A servo motor bolts to its machine through this part, which also holds the front bearing and shaft seal. z = 0 is the mounting face, positive toward the machine.

- Machine: 130 mm square, pilot 110 h7 by 6 mm, four 9 mm holes on a 145 mm circle. Ahead of the face, a space 60 mm across and 15 mm deep is free.
- Frame: face at z = -18.5, bore 118.5 H7, 3.7 mm deep. M6 cap screws at (-59.5, 33) and quarter turns; 3 mm dowel at (-55, -33), 2.5 mm out; O-ring 119 x 1.5.
- Bearing 52 x 15 mm, rear face at z = -14, clamped by a flat plate with four M4 screws at radius 35 mm on the diagonals.
- Seal 40 x 7 mm; a circlip, 34 mm across when opened, is fitted through its bore.
- Coil ends reach z = -13 between radii 43 and 54.5 mm.
- Loads: 835 N radial, 203 N axial, 13.8 N m.
- IP67; 20,000 a year.

Bearing, seal and two registers must share one axis, in a shape full of pockets. At 20,000 a year that is a die casting in A380, turned from both sides.

The nose reaches z = 12 and holds the seal. Behind it a ledge with a 36 mm opening lets the circlip through. The bearing's shoulder is at z = 1, and the hub ends 0.15 mm short of the bearing's rear face, so the plate clamps the ring and not the hub.

A 4 mm web joins hub and rim, with four ribs in front and eight behind. The rear ribs end at about z = -10, clear of the coils.

The M6 heads sit in pockets 13 mm wide with their seats at z = -8, so a 6 mm head stays below the mounting face. The M4 holes are blind and need no seal. The M6 screws and the dowel lie outside the O-ring groove, which is 1.15 mm deep.

The part in CadQuery (millimetres):

```python
"""Front flange."""

import math
import cadquery as cq

STOCK = 0.5  # on cast faces that are machined
DRAFT, CORE_DRAFT = 1, 2.5
CAST_R, EDGE_R = 1.5, 0.8
LEAD_IN = 0.5
SPIGOT_PLAY = 0.04  # H7/g7
PITCH = {2.5: 0.45, 3: 0.5, 4: 0.7, 5: 0.8, 6: 1}
CLEARANCE = {2.5: 2.9, 3: 3.4, 4: 4.5, 6: 6.6}
DRILL_POINT = 140
CORD_ROOM = 2
CORD_DEPTH = 1.15
FRAME_FRONT = -18.5
FRAME_R = 63
FRONT_REGISTER = 118.5
SPIGOT_L, REGISTER_LEADS = 3.7, (0.4, 0.3)  # lead-ins of spigot and bore, which leave 3 engaged
JOINT_O_RING = 119  # lies in a groove in the joint face
RAIL_Y, RAIL_W, RAIL_BLEND = 32.5, 11, 6
BOLT_X = 59.5
BOLT_Y = 33
DOWEL_AT = (-55, -33)
DOWEL_HOLE, DOWEL_HOLE_DEPTH = 3.4, 3  # with room for the dowel's outward move as the frame is shrunk on the stator
FLANGE, FLANGE_T, FLANGE_CORNER = 130, 12, 22.5
FLANGE_PARTING, PARTING_BEAD = -8, (0.15, 0.4)
PILOT_D, PILOT_H, PILOT_WALL = 109.98, 6, 4.5
MOUNT_PCD, MOUNT_HOLE = 145, 9
POCKET_W = 13
CORING = [(-62, -15, 1.5), (-62, -43, 2), (-39.5, -43, 1.5), (-50.5, -30), (-56.5, -15, 1.5)]  # in the mounting face
SIDE_CORING = [(-62, 23.5, 1.5), (-62, -11.5, 1.2), (-58, -11.5, 1.2), (-58, 8), (-53, 23.5, 1.5)]
CORING_PINS, CORING_PIN_D = [(-59.5, 44.5), (-48, 39)], 5.5
WEB_FRONT, WEB_REAR = -0.5, -4.5
NOSE_R, NOSE_Z = 24, 12
FRONT_HUB_R, FRONT_HUB_TOP = 30, 5.5
RIB_W, OUTER_RIB_H, INNER_RIB_H = 3.5, 4, 5.5
SPIGOT_BORE_R = 57
SPIGOT_R = (FRONT_REGISTER - SPIGOT_PLAY) / 2
FRONT_BEARING, FRONT_BEARING_Z = (25, 52, 15, 33.6), -14  # 6205, fixed
BEARING_PLAY = 0.02
FRONT_SHOULDER = FRONT_BEARING_Z + FRONT_BEARING[2]
FRONT_HUB_END = FRONT_BEARING_Z + 0.15  # the keeper nips even an outer ring that is 0.12 under its width
SEAL_OD = 40
SEAL_W = 7
SEAL_FLOOR, SEAL_LEDGE_T, SEAL_LEDGE_R = NOSE_Z - SEAL_W - 0.3, 1.5, 18  # the press sleeve and the opened circlip pass the ledge
KEEPER_BORE = 46
KEEPER_SCREW_R = 35
KEEPER_BOSS = 10
KEEPER_BOSS_TOP = 1.5
KEEPER_TAP = 9
FRONT_SEAT_R = (FRONT_BEARING[1] + BEARING_PLAY) / 2
PAST_RAILS = 77
PAST_CORNERS = 84


def spigot(r, end, root, out, lead=LEAD_IN):
    """Lead-in, diameter and shoulder face of a spigot."""
    way = math.copysign(lead, root - end)
    return [(r - 2 * lead, end - way), (r, end + way), (r, root), (out, root)]


def recess(start, face, r, floor, lead=LEAD_IN):
    """End face from the radius start inward, lead-in and bore."""
    way = math.copysign(1, floor - face)
    return [(start, face - 1.5 * way), (start, face), (r + lead, face), (r, face + lead * way), (r, floor)]


FLANGE_SPIGOT_CUT = spigot(SPIGOT_R, FRAME_FRONT - SPIGOT_L, FRAME_FRONT, PAST_RAILS, REGISTER_LEADS[0])
FLANGE_END_CUT = [(SPIGOT_R + 1, FRAME_FRONT - SPIGOT_L - 1), (SPIGOT_R + 1, FRAME_FRONT - SPIGOT_L), (SPIGOT_BORE_R - 1, FRAME_FRONT - SPIGOT_L)]
FLANGE_BEARING_CUT = recess(KEEPER_SCREW_R + 7, FRONT_HUB_END, FRONT_SEAT_R, FRONT_SHOULDER) + [
    (KEEPER_BORE / 2, FRONT_SHOULDER), (SEAL_OD / 2, SEAL_FLOOR - SEAL_LEDGE_T),
    (SEAL_LEDGE_R, SEAL_FLOOR - SEAL_LEDGE_T), (SEAL_LEDGE_R, SEAL_FLOOR + 1.5), (SEAL_LEDGE_R - 1.5, SEAL_FLOOR + 1.5)]
FLANGE_PILOT_CUT = [(PILOT_D / 2 - 7, PILOT_H + 1.5), (PILOT_D / 2 - 7, PILOT_H), (PILOT_D / 2 - LEAD_IN, PILOT_H),
                    *spigot(PILOT_D / 2, PILOT_H, 0, PAST_CORNERS)[1:]]
FLANGE_SEAL_CUT = [(SEAL_OD / 2 + 0.8, NOSE_Z + 1), (SEAL_OD / 2, NOSE_Z - 1), (SEAL_OD / 2, SEAL_FLOOR), (SEAL_LEDGE_R - 1, SEAL_FLOOR)]


def polar(r, angle):
    return r * math.cos(math.radians(angle)), r * math.sin(math.radians(angle))


def four(x, y):
    """A place and its three repeats at quarter turns."""
    return [(x, y), (-y, x), (-x, -y), (y, -x)]


BOLTS = four(-BOLT_X, BOLT_Y)
MOUNT_HOLES = four(*polar(MOUNT_PCD / 2, 45))
KEEPER_SCREWS = four(*polar(KEEPER_SCREW_R, 45))


def lean(length, angle=CORE_DRAFT):
    """What a drafted wall loses over its length."""
    return abs(length) * math.tan(math.radians(angle))


def level(z):
    return cq.Workplane("XY", origin=(0, 0, z))


def outline(points, workplane):
    """A closed wire through (u, v) or (u, v, corner radius), pending on the workplane."""
    wire = cq.Wire.makePolygon([cq.Vector(p[0], p[1], 0) for p in points], close=True)
    for u, v, radius in (p for p in points if len(p) == 3):
        place = cq.Vector(u, v, 0)
        corner = min(wire.Vertices(), key=lambda vertex: (vertex.Center() - place).Length)
        wire = wire.fillet2D(radius, [corner])
    return workplane.add(wire.moved(workplane.plane.location)).toPending()


def half_section(points):
    """Half a section through the axis, to revolve."""
    return outline(points, cq.Workplane("XZ"))


def chips(contour):
    """The section that a lathe tool clears along a contour."""
    return half_section(contour + [(contour[-1][0], contour[0][1])])


def rounded_square(size, radius, z):
    return outline([(x, y, radius) for x, y in four(size / 2, size / 2)], level(z))


def drafted(shape, height, angle, edge=0):
    """A prism that narrows from a level outline toward -z, where its edge may be rounded."""
    prism = shape.extrude(height, taper=angle)
    if edge:
        prism = prism.edges(">Z").fillet(edge)
    return prism.mirror("XY", (0, 0, shape.plane.origin.z))


def copies(shape, places, z):
    """The shape at each of the places on a level."""
    return level(z).pushPoints(places).eachpoint(lambda place: shape.moved(place), True)


def drill_depth(size, depth):
    """Depth of a blind tapped hole, to the drill's tip."""
    return depth + 3 * PITCH[size] + lean((size - PITCH[size]) / 2, 90 - DRILL_POINT / 2)


def tapped_hole(size, depth):
    """A blind tapped hole that is drilled toward +z."""
    core = (size - PITCH[size]) / 2
    return half_section([(0, 0), (size / 2, 0), (size / 2, depth), (core, depth), (core, depth + 3 * PITCH[size]),
                         (0, drill_depth(size, depth))]).revolve()


def ring_groove(inner, outer, start, end):
    """The section of a groove, to revolve."""
    return half_section([(inner, start), (outer, start), (outer, end), (inner, end)])


def housing_outline(z):
    """The round body with its eight rails, shared with the frame."""
    slab = (
        level(z).circle(FRAME_R).extrude(1)
        .union(level(z).rarray(1, 2 * RAIL_Y, 1, 2).rect(FLANGE, RAIL_W).extrude(1))
        .union(level(z).rarray(2 * RAIL_Y, 1, 2, 1).rect(RAIL_W, FLANGE).extrude(1))
    )
    wire = slab.faces("<Z").wires().val()
    roots = [v for v in wire.Vertices() if math.hypot(v.X, v.Y) < FRAME_R + 0.1]
    wire = wire.fillet2D(RAIL_BLEND, [v for v in roots if min(abs(v.X), abs(v.Y)) > RAIL_Y])
    roots = [v for v in wire.Vertices() if math.hypot(v.X, v.Y) < FRAME_R + 0.1]
    wire = wire.fillet2D(CAST_R, [v for v in roots if 1 < min(abs(v.X), abs(v.Y)) < RAIL_Y])
    wire = wire.fillet2D(0.6, [v for v in wire.Vertices() if max(abs(v.X), abs(v.Y)) > FLANGE / 2 - 0.1])
    return level(z).add(wire).toPending()


def flange_casting():
    spigot_end, hub_end, pilot_r = FRAME_FRONT - SPIGOT_L - STOCK, FRONT_HUB_END - STOCK, PILOT_D / 2 + STOCK
    ledge = SEAL_FLOOR - SEAL_LEDGE_T - STOCK
    # plate and collar, drafted from the parting line
    casting = rounded_square(FLANGE, FLANGE_CORNER, FLANGE_PARTING).extrude(STOCK - FLANGE_PARTING, taper=1.5 * DRAFT)
    plate = rounded_square(FLANGE, FLANGE_CORNER, FLANGE_PARTING)
    casting = casting.union(drafted(plate, FLANGE_T + FLANGE_PARTING, DRAFT, EDGE_R))
    casting = casting.union(drafted(housing_outline(FLANGE_PARTING), FLANGE_PARTING - FRAME_FRONT + STOCK, DRAFT))
    # the bead that the die's parting leaves round the rim
    bead = rounded_square(FLANGE + 2 * PARTING_BEAD[0], FLANGE_CORNER + PARTING_BEAD[0], FLANGE_PARTING)
    casting = casting.union(bead.extrude(-PARTING_BEAD[1]))
    # nose, pilot, the blend behind the plate, and spigot
    casting = casting.union(half_section([
        (0, NOSE_Z), (NOSE_R + 1, NOSE_Z), (NOSE_R + 1, PILOT_H + STOCK), (pilot_r - 0.1, PILOT_H + STOCK),
        (pilot_r + 0.1, STOCK - 0.1, 0.8), (pilot_r + 2, STOCK - 0.1), (FRAME_R + 1.6, 0.1 - FLANGE_T),
        (FRAME_R - 0.1, 0.1 - FLANGE_T, CAST_R), (FRAME_R - 0.3, -FLANGE_T - 3),
        (SPIGOT_R + 2, FRAME_FRONT - 0.4), (SPIGOT_R + STOCK + 0.1, FRAME_FRONT - 0.4, 0.8),
        (SPIGOT_R + STOCK - 0.1, spigot_end), (0, spigot_end)]).revolve())
    # recess in the pilot, and room for the coil ends
    casting = casting.cut(half_section([
        (NOSE_R - 0.4, NOSE_Z + 1), (NOSE_R, FRONT_HUB_TOP, CAST_R), (FRONT_HUB_R - 0.7, FRONT_HUB_TOP, CAST_R),
        (FRONT_HUB_R - 0.3, WEB_FRONT, 1), (pilot_r - PILOT_WALL - 0.8, WEB_FRONT, CAST_R),
        (pilot_r - PILOT_WALL, NOSE_Z + 1)]).revolve())
    casting = casting.cut(half_section([
        (0, hub_end), (FRONT_HUB_R, hub_end), (FRONT_HUB_R + 0.5, WEB_REAR, CAST_R), (SPIGOT_BORE_R - 0.7, WEB_REAR, CAST_R),
        (SPIGOT_BORE_R, spigot_end), (0, spigot_end)]).revolve())
    # ribs on both sides of the web, and bosses for the keeper's screws
    casting = casting.union(
        level(WEB_FRONT - 1)
        .polarArray((FRONT_HUB_R + pilot_r - PILOT_WALL) / 2, 0, 360, 4)
        .rect(pilot_r - FRONT_HUB_R, RIB_W)
        .extrude(OUTER_RIB_H + 1, taper=CORE_DRAFT)
    )
    ribs = (
        level(WEB_REAR + 1)
        .polarArray((FRONT_HUB_R + SPIGOT_BORE_R) / 2, 0, 360, 8)
        .rect(SPIGOT_BORE_R - FRONT_HUB_R + 2, RIB_W)
    )
    casting = casting.union(drafted(ribs, INNER_RIB_H + 1, CORE_DRAFT))
    bosses = (
        level(WEB_REAR + 1)
        .polarArray(KEEPER_SCREW_R - 4, 45, 360, 4)
        .slot2D(8 + KEEPER_BOSS, KEEPER_BOSS)
    )
    casting = casting.union(drafted(bosses, WEB_REAR + 1 - hub_end, CORE_DRAFT))
    casting = casting.union(bosses.toPending().extrude(KEEPER_BOSS_TOP - WEB_REAR - 1, taper=3 * CORE_DRAFT))
    # cored seats of seal and bearing
    casting = casting.cut(half_section([
        (0, NOSE_Z), (SEAL_OD / 2 - 0.4, NOSE_Z), (SEAL_OD / 2 - 0.8, SEAL_FLOOR + STOCK, 0.8), (SEAL_LEDGE_R - 0.4, SEAL_FLOOR + STOCK),
        (SEAL_LEDGE_R - 0.6, SEAL_FLOOR - 1), (SEAL_LEDGE_R - 0.4, ledge), (SEAL_OD / 2, ledge), (KEEPER_BORE / 2, FRONT_SHOULDER - STOCK),
        (FRONT_SEAT_R - 0.9, FRONT_SHOULDER - STOCK, 0.8), (FRONT_SEAT_R - 0.3, hub_end), (0, hub_end)]).revolve())
    # pockets for the frame screws, open to the rim, and coring between them
    screw_pocket = cq.Workplane("XY", origin=(-BOLT_X - 5, BOLT_Y, STOCK)).slot2D(10 + POCKET_W, POCKET_W)
    for shape in (outline(CORING, level(STOCK)), outline(SIDE_CORING, level(STOCK)), screw_pocket):
        pocket = drafted(shape, STOCK - FLANGE_PARTING, CORE_DRAFT)
        for turn in (0, 90, 180, 270):
            casting = casting.cut(pocket.rotate((0, 0, 0), (0, 0, 1), turn))
    pin = cq.Solid.makeCone(CORING_PIN_D / 2 - 0.5, CORING_PIN_D / 2, STOCK - FLANGE_PARTING)
    casting = casting.cut(copies(pin, [place for at in CORING_PINS for place in four(*at)], FLANGE_PARTING))
    # cored holes
    pin = cq.Solid.makeCone(DOWEL_HOLE / 2 - 0.15, DOWEL_HOLE / 2 - 0.45, 2 * DOWEL_HOLE_DEPTH)
    casting = casting.cut(copies(pin, four(*DOWEL_AT), FRAME_FRONT - STOCK))
    pin = cq.Solid.makeCone(MOUNT_HOLE / 2 - 0.8, MOUNT_HOLE / 2 - 0.3, STOCK - FLANGE_PARTING)
    casting = casting.cut(copies(pin, MOUNT_HOLES, FLANGE_PARTING))
    pin = cq.Solid.makeCone(MOUNT_HOLE / 2 - 0.5, MOUNT_HOLE / 2 - 0.8, FLANGE_T + FLANGE_PARTING)
    casting = casting.cut(copies(pin, MOUNT_HOLES, -FLANGE_T))
    pin = cq.Solid.makeCone(CLEARANCE[6] / 2 - 0.25, CLEARANCE[6] / 2 - 0.8, FLANGE_PARTING - FRAME_FRONT + STOCK)
    casting = casting.cut(copies(pin, BOLTS, FRAME_FRONT - STOCK))
    pin = cq.Solid.makeCone(1.55, 1.25, 6)
    return casting.cut(copies(pin, KEEPER_SCREWS, hub_end))


flange = flange_casting()
for contour in (FLANGE_END_CUT, FLANGE_SPIGOT_CUT, FLANGE_BEARING_CUT, FLANGE_PILOT_CUT, FLANGE_SEAL_CUT):
    flange = flange.cut(chips(contour).revolve())
flange = flange.cut(ring_groove(JOINT_O_RING / 2, JOINT_O_RING / 2 + CORD_ROOM, FRAME_FRONT, FRAME_FRONT + CORD_DEPTH).revolve())
flange = flange.copyWorkplane(level(NOSE_Z)).pushPoints(MOUNT_HOLES).hole(MOUNT_HOLE)
flange = flange.cut(copies(cq.Solid.makeCone(MOUNT_HOLE / 2 + LEAD_IN, MOUNT_HOLE / 2, LEAD_IN), MOUNT_HOLES, -FLANGE_T))
flange = flange.copyWorkplane(level(NOSE_Z)).pushPoints(BOLTS).hole(CLEARANCE[6])
flange = flange.cut(copies(tapped_hole(4, KEEPER_TAP).val(), KEEPER_SCREWS, FRONT_HUB_END))  # blind, so that they need no seal
flange = flange.cut(cq.Workplane("XY", origin=(*DOWEL_AT, FRAME_FRONT)).circle(DOWEL_HOLE / 2).extrude(DOWEL_HOLE_DEPTH))

result = flange
```
